This is the last length of the diffusion pump's water circuit. It must keep the foreline cold, so that oil vapour blown into it condenses and runs back.

Measure from the pump's axis and inlet face, z toward the boiler, angles from +x toward +y. Water comes from a reducer on the 197 mm barrel at 277°, radius 103.4, z 347. Its 6.45 mm socket faces onward round the barrel, toward greater angles, with its mouth 7 mm past the reducer's middle. The foreline stub, 81 mm outside, runs along −x at z 365 and ends at x −142, where a slender cone follows. The riser, 50.8 mm outside, stands at x −343 and is straight from z 218 to 292. The outlet tee has a 6.55 mm socket facing +x, its mouth at x −337, y −33, z 241. Both sockets are 6 mm deep.

Expect 1.2 L/min at up to 4 bar. Stub and riser are pushed through your finished part before they are welded. We need 400 a year.

One tube has to cool two pipes that lie at right angles, without a joint between them. Soft copper, 6.35 × 0.8 mm, carries heat well and bends tightly enough for the riser, where its centreline radius is 28.7 mm. The whole route is about 2.3 m.

From the reducer it follows the barrel for just over half a turn. It then takes about three and two-thirds turns round the stub and the start of the cone at 10.5 mm pitch, crosses over, and makes three turns round the riser at 16.5 mm pitch. The windings are drawn about 0.1 mm clear of barrel, stub and riser, a gap that braze fills.

Tight corners have a 13 mm radius, about twice the tube's diameter. Both ends are straight where they enter their sockets.

The 4.75 mm bore passes 20 cm³/s at 20 / 0.177 = 113 cm/s. Four bar gives only 0.4 × 2.4 / 0.8 = 1.2 MPa in the wall.

CAD program (CadQuery, mm):

```python
"""Foreline coil."""

import cadquery as cq
from math import acos, atan2, ceil, cos, degrees, hypot, pi, radians, sin, sqrt, tan

INLET_T = 19
INLET_SOCKET = 9
BODY_R, BULGE_R, WALL = 98.5, 129, 2
BULGE_NECK = 24
BULGE_CONE = 78
BULGE_RIM = 26
BULGE_H = BULGE_NECK + BULGE_CONE + BULGE_RIM
BULGE_SLOPE = atan2(BULGE_R - BODY_R, BULGE_CONE)
BULGE_Z = INLET_T - INLET_SOCKET
FORE_Z = 365
FORE_X = -343
FORE_D = 50.8
CONE_R = 40.5
COIL_D, PIPE_D, PIPE_WALL, PIPE_BEND, BRAZE_GAP = 8, 6.35, 0.8, 13, 0.12
COIL_Z = 51.5
COIL_AZ = 297
COIL_PITCH = 17.5
COIL_TURNS = 17
COIL_LEAD = 16
REDUCER_AZ = 277
COIL_SWEEP = 360 * COIL_TURNS + REDUCER_AZ - COIL_LEAD - COIL_AZ
COIL_DIPS, DIP_HALF = {14: 7, 15: 15.5, 16: 24}, 60  # the main coil, which feeds the reducer, ducks under the foreline in its last turns
COIL_SPLITS = (5.5 * 360, 12.5 * 360)  # where two couplings join the main coil's three lengths
CONE_COIL_X, CONE_PITCH, CONE_TURNS = -109, 10.5, 3
RISER_COIL_Z, RISER_PITCH, RISER_TURNS, RISER_TAIL_R = 294.5, 16.5, 3, 22.7
CROSSOVER_Y = 34
COUPLER_D, COUPLER_L = 9.6, 14
TUBE_IN = 6
X, Y, Z = cq.Vector(1, 0, 0), cq.Vector(0, 1, 0), cq.Vector(0, 0, 1)


def facing(azimuth, r, z):
    """A plane that faces away from the pump's axis, with y upward."""
    out = cq.Vector(cos(radians(azimuth)), sin(radians(azimuth)), 0)
    return cq.Plane(out * r + Z * z, Z.cross(out), out)


class Bend:
    def __init__(self, start, heading, toward, radius, angle, pitch):
        self.start, self.heading, self.toward = start, heading, toward
        self.radius, self.angle, self.pitch = radius, angle, pitch


def pose(bend, share=1):
    """Point, heading and the way to the centre, part way through a bend."""
    heading, toward, turned = bend.heading, bend.toward, bend.angle * share
    s, c = sin(radians(turned)), cos(radians(turned))
    rise = heading.cross(toward) * (bend.pitch * turned / 360)
    point = bend.start + (heading * s + toward * (1 - c)) * bend.radius + rise
    return point, heading * c + toward * s, toward * c - heading * s


def corner(before, at, after, radius=PIPE_BEND):
    heading, onward = (at - before).normalized(), (after - at).normalized()
    angle, toward = degrees(heading.getAngle(onward)), (onward - heading * heading.dot(onward)).normalized()
    return Bend(at - heading * (radius * tan(radians(angle / 2))), heading, toward, radius, angle, 0)


def round_body(azimuth, r, z):
    at = facing(azimuth, r, z)
    return at.origin, at.xDir, -at.zDir


def winding(run):
    """Pairs of tangent arcs along a run of pitched bends, level at both ends."""
    steps = [(b, (k + 1) / ceil(b.angle / 90)) for b in run for k in range(ceil(b.angle / 90))]
    level_in = (run[0], 6 / run[0].angle)
    level_out = (run[-1], 1 - min(6 / run[-1].angle, 0.5))
    steps = [level_in, *steps[:-1], level_out, steps[-1]]
    slopes = [b.pitch / (2 * pi * b.radius) for b, _ in steps]
    a, way_a = run[0].start, run[0].heading
    for step, slope in zip(steps, [(s + t) / 2 for s, t in zip(slopes, slopes[1:])] + [0]):
        b, heading, toward = pose(*step)
        way_b = (heading + heading.cross(toward) * slope).normalized()
        chord, along = (b - a).Length, (b - a).dot(way_a + way_b)
        leg = chord**2 / (along + sqrt(along**2 + 2 * (1 - way_a.dot(way_b)) * chord**2))
        joint = (a + b + (way_a - way_b) * leg) * 0.5
        first = cq.Edge.makeTangentArc(a, way_a, joint)
        yield from (first, cq.Edge.makeTangentArc(joint, first.tangentAt(1), b))
        a, way_a = b, way_b


def coil_radius(z, d=COIL_D):
    """How far from the axis a tube lies on the body, at a height."""
    lift = d / 2 + BRAZE_GAP
    past_rim = abs(z - BULGE_Z - BULGE_H) - BULGE_RIM - (WALL + lift) * tan(BULGE_SLOPE / 2)
    return max(BULGE_R - max(past_rim, 0) * tan(BULGE_SLOPE), BODY_R) + lift


def coil_height(angle):
    off_foreline = min(abs((COIL_AZ + angle) % 360 - 180) / DIP_HALF, 1)
    return COIL_Z + COIL_PITCH * angle / 360 - COIL_DIPS.get(angle // 360, 0) * cos(radians(90 * off_foreline)) ** 2


def coupler_planes():
    """Planes of the main coil's two couplings and of the reducer, each of which lies on the wall along its plane's x."""
    places = [*[(COIL_AZ + angle, coil_height(angle)) for angle in COIL_SPLITS], (REDUCER_AZ, coil_height(COIL_SWEEP))]
    return [facing(azimuth, coil_radius(z, COUPLER_D), z) for azimuth, z in places]


def foreline_route():
    """From the reducer round the barrel and the stub, across to the riser and down round it."""
    lift = PIPE_D / 2 + BRAZE_GAP
    body_r, cone_r, riser_r, reducer = BODY_R + lift, CONE_R + lift, FORE_D / 2 + lift, coupler_planes()[-1]
    first = reducer.toWorldCoords((COUPLER_L / 2 - TUBE_IN, 0))
    body = Bend(*round_body(REDUCER_AZ + COIL_LEAD + 2, body_r, first.z), body_r, 188, COIL_PITCH)
    reach = (reducer.origin - body.start).dot(reducer.zDir) / body.heading.dot(reducer.zDir)
    lead = corner(first, body.start + body.heading * reach, body.start)
    leave, heading, _ = pose(body)
    knee = leave + heading * ((CONE_COIL_X - leave.x) / heading.x)
    onto = degrees(atan2(knee.z - FORE_Z, knee.y) + acos(cone_r / hypot(knee.y, knee.z - FORE_Z)))
    out = cq.Vector(0, cos(radians(onto)), sin(radians(onto)))
    cone = Bend(cq.Vector(CONE_COIL_X, 0, FORE_Z) + out * cone_r, X.cross(out), -out, cone_r, 360 * CONE_TURNS + 270 - onto, -CONE_PITCH)
    riser = Bend(cq.Vector(FORE_X + riser_r, 0, RISER_COIL_Z), -Y, -X, riser_r, 360 * RISER_TURNS, RISER_PITCH)
    tail = Bend(pose(riser)[0] - Y * 10, -Y, -X, RISER_TAIL_R, 90, RISER_PITCH)
    a, b = pose(cone)[0] + Y * CROSSOVER_Y, riser.start + Y * CROSSOVER_Y
    return (first, [lead], [body], [corner(leave, knee, cone.start)], [cone], [corner(pose(cone)[0], a, b)],
            [corner(a, b, riser.start)], [riser], [tail], pose(tail)[0] - X * TUBE_IN)


route = foreline_route()
d = PIPE_D
wall = PIPE_WALL

at, *runs, end = route
edges = []
for run in runs:
    if (run[0].start - at).Length > 0.01:
        edges.append(cq.Edge.makeLine(at, run[0].start))
    at = pose(run[-1])[0]
    edges += winding(run) if run[0].pitch else [cq.Edge.makeTangentArc(run[0].start, run[0].heading, at)]
if (end - at).Length > 0.01:
    edges.append(cq.Edge.makeLine(at, end))
path = cq.Wire.assembleEdges(edges)

mouth = cq.Plane(origin=route[0], normal=edges[0].tangentAt(0))
outside, bore = [
    cq.Workplane(mouth).circle(r).sweep(path, transition="transformed", clean=False)
    for r in (d / 2, d / 2 - wall)
]

# the tube's skin: ring-shaped mouths, the outside and the bore
mouths = [
    cq.Face.makeFromWires(disc.outerWire(), [hole.outerWire()])
    for disc, hole in zip(outside.faces("%PLANE").vals(), bore.faces("%PLANE").vals())
]
skin = mouths + outside.faces("not %PLANE").vals() + bore.faces("not %PLANE").vals()

result = cq.Workplane(obj=cq.Solid.makeSolid(cq.Shell.makeShell(skin)))
```
